Each pump carriage of a dispenser needs a flag that tells a slotted optical switch when the piston is seated.

Datum: an M2.5 thread in the carriage's upright side face, with the piston seated.

- The switch stands straight below the thread. Its slot is open at the top, 25 below the thread, and its root is 31 below.
- Across the face the slot runs from 1.1 behind it to 1.9 in front.
- Switches differ: they trip with a flag 1 to 3 mm inside the slot.
- The carriage may sink 2 mm further, and the flag must never strike the root, however it is set.
- The face ends 5 mm to one side of the thread.
- Speed 20 mm/s, no load; salt mist.

1,000 pieces a year.

Setting range and safety pull against each other here: the flag must adjust to its switch, yet no setting may let it hit the root. The length of its slot settles both.

The flag ends 27 mm below the screw, so it is nominally 2 mm inside the switch. Its slot is 5.5 × 2.7 mm, and an M2.5 screw lets it move 1.5 mm either way. That covers depths from 0.5 to 3.5 mm. At the lowest setting and with 2 mm of overtravel its end is 30.5 mm down, 0.5 mm above the root.

It is a plain strip of 0.8 mm stainless, 6 mm wide and 35 mm long, with 1.1 mm of air on each side in the switch. Laser cutting needs no tool, and tumbling takes off the burrs. One screw doesn't stop it from turning, so it is held upright while that is tightened.

The model, in build123d:

```python
"""Low flag. Its back lies on the carriage's face at x = 0, and z points up; the thread, the brief's datum, is at y = -8, z = 14."""

from build123d import *

FLAG_T = 0.8
LOW_FLAG_SCREW = (-8, 14)
LOW_FLAG_DROP = 13  # it breaks the low switch's beam at the piston's seat, and clears the switch's root in the overtravel


def span(u0, u1, v0, v1, r=0, mode=Mode.ADD):
    """A rectangle in the current sketch, by its edges."""
    with Locations(((u0 + u1) / 2, (v0 + v1) / 2)):
        if r:
            RectangleRounded(abs(u1 - u0), abs(v1 - v0), r, mode=mode)
        else:
            Rectangle(abs(u1 - u0), abs(v1 - v0), mode=mode)


y, z = LOW_FLAG_SCREW
with BuildPart() as flag:
    with BuildSketch(Plane.YZ):
        span(y - 3, y + 3, -LOW_FLAG_DROP, z + 8, 2)
        with Locations((y, z)):
            SlotOverall(5.5, 2.7, rotation=90, mode=Mode.SUBTRACT)  # too short to let it reach the switch's root
    extrude(amount=FLAG_T)

result = flag.part
```
